- Leads a returning slat chain on or off the end of its support rail.
- The rail is a 20 x 20 x 3 mm steel angle, one leg on top and one down the outside. Datum: its outer top corner line at the rail's end. A 3 mm wear strip lies on top; the chain slides on the strip. The strip hooks round the top leg's inner edge and 4 mm back under it, which leaves 13 mm between hook and down leg. It ends 2 mm short of the rail's end.
- An M6 screw crosses the down leg in a 6.6 mm hole, 86.5 mm back from the end and 12 mm below the top.
- Beyond the end the chain hangs slack, at up to 30 degrees below level, and moves at 1.1 m/s either onto or off the rail. It weighs 1.2 kg/m.
- At one end a sprocket's shaft is 78.5 mm beyond the rail: stay within 70 mm.
- Both ends of left and right rails need one: 160 a year.

The slats must meet no edge, whether they come or go. From the strip's height, 3 mm above the rail, the top curves down at 120 mm radius over 60 mm. The sine of its slope at the nose is 60 / 120, so it ends at 30 degrees, which matches the slack chain. The nose ends 63 mm beyond the rail.

The top starts with a 2 mm chamfer beside the strip. Where the angle's leg is 0.3 mm thin, the top stands 0.3 mm above the strip, and a square edge would be in the way of slats that leave the rail.

HDPE slides well against the slats and is cheap to replace. The shoe is milled from sheet as a flat profile 12 mm thick, which fits the 13 mm between the angle's down leg and the strip's hook with 1 mm to spare. With no features on either face it can be turned over, so one shape serves all four places.

A tail 200 mm long and 17 mm high lies under the top leg. One M6 screw goes through it: the chain presses the nose down, and the 113.5 mm of tail behind the screw then bears up against the leg. A 100 mm tail would have only 13.5 mm there. With 6.6 mm holes in leg and tail, which each leave the screw 0.3 mm of play, its top could drop 0.6 x 103 / 13.5 = 4.6 mm at the strip if the screw's grip on the plastic slackens, and the strip's end would then stand in the way of slats that come onto the rail. So the shoe's hole is 6 mm, and only the play in the leg remains; with the long tail that leaves 0.3 x 203 / 113.5 = 0.5 mm. A 1 mm chamfer on the strip's ends, which is asked of the strip's designer, leads the slats over that. A 3 mm radius in the inner corner, where the nose meets the tail, spreads the bending there.

The part in CadQuery (millimetres):

```python
"""Return shoe."""

import math
import cadquery as cq

SUPPORT_Y = (-622, 1505)
RETURN_Y = sum(SUPPORT_Y) / 2
RETURN, RETURN_T, RETURN_L, RETURN_SCREW = 20, 3, 2300, 12  # the rail's angle: leg, thickness, length, and depth of its screws below the top
RETURN_STRIP = 3
RETURN_SHOE, RETURN_SHOE_T, RETURN_SHOE_R, RETURN_SHOE_TAIL = 60, 12, 120, 200  # it meets the chain's slack at up to 30 degrees
RETURN_SHOE_LEAD, RETURN_SHOE_HOLE = 2, 6  # chamfer that leads the slats on from the strip; the hole leaves the M6 screw no play


def make_return_shoe():
    """The origin lies level with the rail's top at its end, but 3 inside the datum, on the down leg's inner face.
    x runs out beyond the end, y down and z inward. The tail lies under the rail's top leg, on the M6 screw."""
    top, nose = -RETURN_STRIP, RETURN_T + RETURN_SHOE
    start = (RETURN_T + RETURN_SHOE_LEAD, top)
    low = top + RETURN_SHOE_R - math.sqrt(RETURN_SHOE_R ** 2 - RETURN_SHOE ** 2)

    # the arc's middle, bulging up towards the chain
    dx, dy = nose - start[0], low - start[1]
    chord = math.hypot(dx, dy)
    sag = RETURN_SHOE_R - math.sqrt(RETURN_SHOE_R ** 2 - (chord / 2) ** 2)
    middle = (start[0] + dx / 2 + sag * dy / chord, start[1] + dy / 2 - sag * dx / chord)

    return (
        cq.Workplane("XY")
        .moveTo(nose, low)
        .lineTo(nose, RETURN)
        .lineTo(-RETURN_SHOE_TAIL, RETURN)
        .lineTo(-RETURN_SHOE_TAIL, RETURN_T)
        .lineTo(RETURN_T, RETURN_T)
        .lineTo(RETURN_T, top + RETURN_SHOE_LEAD)
        .lineTo(*start)
        .threePointArc(middle, (nose, low))
        .close()
        .extrude(RETURN_SHOE_T)
        .edges("|Z")
        .edges(cq.selectors.NearestToPointSelector((RETURN_T, RETURN_T, RETURN_SHOE_T / 2)))
        .fillet(RETURN_T)
        .copyWorkplane(cq.Workplane("XY", origin=(0, 0, RETURN_SHOE_T)))
        .pushPoints([(SUPPORT_Y[1] - RETURN_Y - RETURN_L / 2, RETURN_SCREW)])
        .hole(RETURN_SHOE_HOLE, RETURN_SHOE_T)
    )


result = make_return_shoe()
```
